Please design the stand that carries the cable trough beside a robot track. Each track has four, so 400 a year.

The trough is a 2 mm sheet channel, 210 mm wide, with a 1 mm strip lying in it. Its underside is 66 mm above the floor. At two of the stands two lengths of trough meet over the middle, and both must be held. A 6 mm steel strap, 100 mm wide, rises from the stand against each outer wall of the trough.

Cables up to 26 mm thick lie on the floor under the trough. They spread from 83 mm on one side of its centre line to 62 mm on the other, and must pass through the stand.

Trough, chain and cables put at most 0.5 kN on a stand, and someone will step in the trough with 1 kN. The floor is concrete, wet with coolant at times.

The cables need a tunnel, so the stand is a hat: a top, two legs and two feet turned outward. Under the top it is 60 mm high and 278 mm wide.

For the top, take 1.5 kN in the middle of that span: 104 N m. A strip 120 wide and 6 thick sees 145 MPa, which S235 carries; 4 mm would see 326 MPa. The same 6 mm gives M6 a full thread, so the trough's screws need no nuts underneath. Four tapped holes at ±50 across and ±25 along hold both lengths where they meet.

The top is 290 mm long, so the straps stand on its flat part, clear of the bends, and can be welded there. Each foot runs out 65 mm with a 13.5 mm hole for an M12 anchor. At 182 mm from the middle, a socket reaches it beside the trough.

One laser-cut blank with four bends makes it, painted against the coolant.

The part in FreeCAD (millimetres):

```python
"""Trough stand. A hat, drawn on its back: the face that carries the trough lies on z = 0."""

import FreeCAD as App
import Part
from FreeCAD import Vector

STAND_W, STAND_H, STAND_L, STAND_FOOT, STAND_T, STAND_R = 120, 66, 290, 65, 6, 8  # the cables run through it
STAND_ANCHOR_X = (-182, 182)
STAND_SCREWS = [(x, y) for x in (-50, 50) for y in (-25, 25)]
CLEAR = {4: 4.5, 5: 5.5, 6: 6.6, 8: 9, 10: 11, 12: 13.5, 16: 17.5, 20: 22}
EDGE_BREAK = 0.3  # pieces too large to tumble have their cut edges broken with a flap disc before they are painted


def holes(shape, points, d):
    box = shape.BoundBox
    drills = [Part.makeCylinder(d / 2, box.ZLength + 2, Vector(x, y, box.ZMin - 1)) for x, y in points]
    return shape.cut(drills)


def break_edges(shape, x, y):
    """Breaks the edges of the end faces at -x, x, -y and y."""
    edges = [
        e for e in shape.Edges
        if abs(abs(e.CenterOfMass.x) - x) < 1e-4 or abs(abs(e.CenterOfMass.y) - y) < 1e-4
    ]
    return shape.makeChamfer(EDGE_BREAK, edges)


def round_bends(shape, points, r):
    """Rounds the edges along y that pass through the points in x and z, on both sides."""
    middles = [Vector(side * x, 0, z) for x, z in points for side in (-1, 1)]
    edges = [e for e in shape.Edges if any((e.CenterOfMass - m).Length < 1e-4 for m in middles)]
    return shape.makeFillet(r, edges)


def mirrored(points, side):
    return [(side * x, y) for x, y in points]


def folded_hat(width, height, lip, t, r, length):
    """A channel on z = 0, whose lips turn outward. Sheet folded along y, with its cut edges broken."""
    tip = width / 2 + lip
    outer, inner = width / 2, width / 2 - t
    half = [(outer, 0), (outer, height - t), (tip, height - t), (tip, height), (inner, height), (inner, t)]
    outline = half + mirrored(half[::-1], -1)
    corners = [Vector(x, -length / 2, z) for x, z in outline]
    section = Part.Face(Part.makePolygon(corners + corners[:1]))
    strip = section.extrude(Vector(0, length, 0))
    strip = round_bends(strip, [(outer, height - t), (inner, t)], r)
    strip = round_bends(strip, [(outer, 0), (inner, height)], r + t)
    return break_edges(strip, tip, length / 2)


stand = folded_hat(STAND_L, STAND_H, STAND_FOOT, STAND_T, STAND_R, STAND_W)
stand = holes(stand, STAND_SCREWS, 6)
stand = holes(stand, [(x, 0) for x in STAND_ANCHOR_X], CLEAR[12])

result = stand
Part.show(result)
```
